In a toy footballer, a cam cocks this lever against a spring, then lets it drop to throw a kick plate.

Positions are from the pivot, a 2.5 mm rod, with the lever cocked; sideways from its mid-plane.
- Swing: 30 degrees, tail downward, about once a second.
- Cam: axis 36.1 behind and 3.5 above, radius 14.6, 3.4 to 7.4 to the left; it lifts from below.
- Spring hook: 25.2 behind, 16 above, on the mid-plane, 4.5 across; 2.4 N at an arm of 27.7.
- Plate: its back wall is 2 ahead, between cheeks 3.4 apart; round the rod, from 6.2 below to 6.2 above, it is recessed to 3.6 ahead. The lever must push it forward below the pivot and return it from above. A slot in it, 4.4 wide, lies 10.4 to 12.2 above.
- Stop: a post 16 to 18 behind, its top 1.2 below the pivot.
- 100,000 a year.

The lever rubs on the cam and takes a blow at every kick, so it is moulded in acetal. At 3.2 mm thick it has 0.1 mm to each cheek.

The spring makes 2.4 × 27.7 = 66 N mm. A tail 29 mm long brings that down to 2.3 N square to the tail; the cam's slanting flank has to push with up to 4.9 N. A toe 13 mm below the pivot puts 5 N on the plate. The edge above the pivot pushes the plate back when the tail rises, and a tongue sits in the plate's slot.

The cam runs beside the lever, so a pad at the tail reaches 7.6 mm to the left, across the cam's full width. The tail's underside is straight and 1.2 mm below the pivot line, and so lands flat on the stop after 30 degrees. Round the spring's pin the tail is thinned to 1.2 mm, so that the hook can lie on the mid-plane.

CAD program (CadQuery, mm):

```python
"""Kick lever. About the pivot, as cocked: x back, y up, z to the left. The cam lifts the pad at its tail and the spring pulls at the pin beside it.
Its toe throws the plate, its upper face cocks it, and its tongue finds the plate's slot."""

import math
import cadquery as cq

DRAFT = 0.6
FIT = 0.1  # between pieces that lie against each other
PIVOT = (-45.6, 35)
KICK = 30
ROD_D = 2.5
PLATE_FACE = 4
PLATE_WALL = 2
CATCH_V = (10.4, 12.2)
LEVER_WIDTH, LEVER_HUB, LEVER_TOE, TAIL_REACH, TAIL_DROP, LEVER_PAD_X = 3.2, 5.6, 13, 29, 1.2, 7.6
SPRING_PIN = (-20.4, 51)
POST_D = 2.4


def polar(r, angle, about=(0, 0)):
    return about[0] + r * math.cos(math.radians(angle)), about[1] + r * math.sin(math.radians(angle))


def outline(corners):
    """A sketch through corners (u, v) or (u, v, radius), anticlockwise."""
    points = [c[:2] for c in corners]
    sketch = cq.Sketch().polygon(points + points[:1])
    for u, v, radius in (c for c in corners if len(c) == 3):
        sketch = sketch.reset().vertices(cq.selectors.NearestToPointSelector((u, v, 0))).fillet(radius)
    return sketch.reset()


def prism(corners, w0, w1):
    """The outline extruded from w0 to w1, narrowing by the draft."""
    return cq.Workplane("XY", origin=(0, 0, w0)).placeSketch(outline(corners)).extrude(w1 - w0, taper=DRAFT)


def taper(length):
    return abs(length) * math.tan(math.radians(DRAFT))


def boss(at, d, root, tip):
    """A boss, or the pin that cores a hole: d across at the tip and wider toward the root."""
    length = tip - root
    cone = cq.Solid.makeCone(d / 2 + taper(length), d / 2, abs(length), cq.Vector(*at, root), cq.Vector(0, 0, length))
    return cq.Workplane(obj=cone)


def tail(along, up):
    return polar(up - TAIL_DROP, KICK + 90, polar(along, KICK))


back, tongue, half = 0.06 - PLATE_FACE + PLATE_WALL, 0.9 - PLATE_FACE, LEVER_WIDTH / 2
pin = (SPRING_PIN[0] - PIVOT[0], SPRING_PIN[1] - PIVOT[1])
corners = [(*tail(5, 0), 1.5), tail(TAIL_REACH, 0), (*tail(TAIL_REACH + 2.9, 1.5), 1), (*tail(TAIL_REACH + 2.4, 5.2), 1.5), (15, 17.6, 4), (back, 13.6),
           (back, -LEVER_TOE, 0.5), (back + 2.2, -LEVER_TOE, 1)]
tongue_corners = [(tongue, CATCH_V[0] + 0.05), (0, CATCH_V[0] + 0.05), (0, CATCH_V[1] - 0.05), (tongue, CATCH_V[1] - 0.05)]
pad_corners = [tail(19.5, 0.02), (*tail(TAIL_REACH - 0.02, 0.02), 0.5), tail(TAIL_REACH - 0.8, 2.4), tail(19.5, 2.4)]
pocket_corners = [(1.2, 4.4, 0.6), (16.6, 13.6, 0.6), (1.2, 11.6, 0.6)]
relief_corners = [tail(TAIL_REACH - 2.6, -2), tail(TAIL_REACH + 6, -2), tail(TAIL_REACH + 6, 9), tail(TAIL_REACH - 2.6, 9)]

result = (
    prism(corners, -half, half)
    .union(prism(tongue_corners, -half, half))
    .union(boss((0, 0), LEVER_HUB - 0.1, -half, half + 0.01))
    .union(prism(pad_corners, half - 0.5, LEVER_PAD_X))
    .cut(prism(pocket_corners, half + 1, 0.2 - half + 1.2))
    .cut(boss((0, 0), ROD_D + FIT, 3, -3))
    .cut(prism(relief_corners, -half - 1, 0.4))
    .union(boss(pin, POST_D - 0.1, 1, -2.8))
)
```
